Background: the open roof of a toy robot car has a middle member and two side members. A bar on each side ties the middle to the side.

Requirements, from the middle bolt:

1. The outer bolt is 51.6 mm away, and lies 8.6 mm further forward. Both are M3.5 with 6 mm heads.
2. The outer seat slopes up by 2.9° along the bar, relative to the bar's inner end.
3. The roof members are bent by hand, so the bolt distance varies from car to car.
4. In other builds the bar should join bolts at any distance from 10 to 50 mm.
5. A controller card lifts out vertically; its back is 15 mm ahead of the middle bolt.
6. 3 N of finger pressure at the middle must not bend it for good, even if one bar takes it all.
7. Kit strips are 10 mm wide with 4 mm holes. Yearly need 2,000.

The varying bolt distance calls for a slot. The bar has one 4 mm round hole at its inner end and a 4 mm slot whose centres run from 10 to 55 mm. This covers the span asked for in other builds. In the roof the outer bolt sits near the slot's far end, so there is ample room for a shorter distance and 3.4 mm for a longer one. A slot that ended at 52 mm would serve the other builds too, but would leave only about 0.4 mm here, which is too little for roof members bent by hand.

With round ends the bar is 65 mm long and 10 mm wide, narrow enough to leave the card free: it slants forward, but at its outer end it reaches 55 x 8.6 / 51.6 + 5 = 14.2 mm ahead of the middle bolt, and the card's back is at 15. The two seats differ by only 2.9°, so I bow the bar gently between them, on a 600 mm radius.

Beside the slot 6 mm of width remains, 1.0 mm³ in 1 mm sheet. 3 N at 48.6 mm, to the edge of the outer head, gives 146 MPa; DC01 can yield at as little as 140. In such soft sheet only the skin next to the head starts to give, which leaves no set that can be seen: the whole section gives at 1.5 x 140 = 210 N mm, and the finger brings 146, or 3 x 52 = 156 with the outer bolt at the end of the slot. The bar is stamped flat, tumbled, painted and then bowed by hand.

The model, in build123d:

```python
"""Roof bar."""

from math import atan, copysign, cos, degrees, radians, sin, tan
from build123d import *

FROM_LEFT = (Align.MIN, Align.CENTER)
pitch = 10
sheet = 1
hole_d = 4
strip_w = 10
deck_gap = 30
hoop_gap = 20
post_h = 30
ground_clearance = 18.5
deck_columns = 19
deck_l = deck_columns * pitch
end_x = (deck_l - pitch) / 2
lower_top = ground_clearance + sheet
upper_z = lower_top + deck_gap
upper_top = upper_z + sheet
end_top = upper_top + sheet
cross_holes = 9
cross_y = (cross_holes - 1) * pitch / 2
pillar_standoff = (-70, 50)
strip_holes, slotted_l, slot_l = 9, 55, 45  # the slot runs 3.4 mm past the roof's outer bolt, as the roof is bent by hand
strip_l = (strip_holes - 1) * pitch
pillar_course, pillar_splay = [(23, 50, 37)], 2
roof_course, roof_splay = [(4, 100, 12), (1, 270, 10)], 7.9
elbow_r, bar_ahead, bar_r = 17, 10.5, 600
post_x, post_y = end_x + pitch, cross_y
post_top = end_top + post_h


def course_length(course):
    return sum(run + radius * radians(abs(angle)) for run, radius, angle in course)


def frame_at(course, s):
    """The plane of the sheet at length s along its course."""
    x = z = slope = 0
    for run, radius, angle in course:
        flat = min(s, run)
        x, z, s = x + flat * cos(slope), z + flat * sin(slope), s - flat
        turn, r = copysign(min(s / radius, radians(abs(angle))), angle), copysign(radius, angle)
        x, z = x + r * (sin(slope + turn) - sin(slope)), z + r * (cos(slope) - cos(slope + turn))
        slope, s = slope + turn, max(s - abs(turn) * radius, 0)
    return Plane((x + s * cos(slope), 0, z + s * sin(slope)), x_dir=(cos(slope), 0, sin(slope)), z_dir=(-sin(slope), 0, cos(slope)))


def hole_at(course, along):
    return frame_at(course, along).location


def bend_into(start, radius, plane):
    """The course from start, by one bend, into a plane."""
    angle = atan(-plane.z_dir.dot(start.x_dir) / plane.z_dir.dot(start.z_dir))
    knee = (plane.origin - start.origin).dot(plane.z_dir) / start.x_dir.dot(plane.z_dir)
    return [(knee - radius * tan(abs(angle) / 2), radius, degrees(angle))]


hoop_z = end_top + hoop_gap + sheet / 2
pillar_start = Plane(Pos(*pillar_standoff, hoop_z) * Rot(0, 0, pillar_splay) * Pos(-2 * pitch, 0))
pillar_top = Plane(pillar_start.location * hole_at(pillar_course, strip_l) * Pos(0, 0, sheet))
roof_z = post_top + 1.5 * sheet
roof_middle_start = Plane(Pos(post_x, 0, roof_z) * Rot(0, 0, 180))
roof_side_start = Plane(Pos(post_x, post_y, roof_z) * Rot(0, 0, 180 - roof_splay))
roof_peak = Plane(roof_middle_start.location * hole_at(roof_course, strip_l))
roof_corner = Plane(roof_side_start.location * hole_at(roof_course, strip_l) * Pos(0, 0, sheet))
elbow_start = Plane(pillar_top.origin, x_dir=pillar_top.z_dir.cross(roof_corner.z_dir).cross(pillar_top.z_dir), z_dir=pillar_top.z_dir)
elbow_course = bend_into(elbow_start, elbow_r, roof_corner)
roof_bolt = Plane(elbow_start.location * hole_at(elbow_course, slotted_l)).shift_origin(roof_corner.origin)
bar_bolt = Plane(roof_bolt.location * Pos(-bar_ahead, 0))
bar_way = roof_peak.z_dir.cross(bar_bolt.origin - roof_peak.origin).cross(roof_peak.z_dir).normalized()
bar_mean = roof_peak.z_dir + bar_bolt.z_dir
bar_start = Plane(roof_peak.origin, x_dir=bar_way, z_dir=bar_way.cross(bar_mean).cross(bar_way))
bar_course = bend_into(bar_start, bar_r, bar_bolt)


def strip_blank(slotted):
    """The outline of the kit's nine-hole strip, or of its slotted strip, from the first hole."""
    length = slotted_l if slotted else strip_l
    with BuildSketch(mode=Mode.PRIVATE) as blank:
        SlotCenterPoint((length / 2, 0), (length, 0), strip_w)
        if slotted:
            SlotCenterPoint((length - slot_l / 2, 0), (length, 0), hole_d, mode=Mode.SUBTRACT)
    return blank.sketch


course = bar_course
slotted = True

blank, bend_ends = strip_blank(slotted), [course_length(course[:k + 1]) for k in range(len(course))]
bend_starts = [start + run for start, (run, _, _) in zip([0, *bend_ends], course)]
with BuildPart() as strip:
    for start, end in zip([-strip_w, *bend_ends], [*bend_starts, strip_l + strip_w]):
        with BuildSketch(frame_at(course, start)):
            add(blank.moved(Pos(-start, 0)))
            Rectangle(end - start, 2 * strip_w, align=FROM_LEFT, mode=Mode.INTERSECT)
        extrude(amount=sheet / 2, both=True)
    for start, (_, radius, angle) in zip(bend_starts, course):
        frame = frame_at(course, start)
        with BuildSketch(Plane(frame.origin, x_dir=frame.y_dir, z_dir=frame.x_dir)):
            Rectangle(strip_w, sheet)
            if slotted:
                Rectangle(hole_d, sheet, mode=Mode.SUBTRACT)
        revolve(axis=Axis(frame.from_local_coords((0, 0, copysign(radius, angle))), (0, -copysign(1, angle), 0)), revolution_arc=abs(angle))
    with Locations(*[hole_at(course, k * pitch) for k in range(1 if slotted else strip_holes)]):
        Cylinder(hole_d / 2, 3 * sheet, mode=Mode.SUBTRACT)

result = strip.part
```
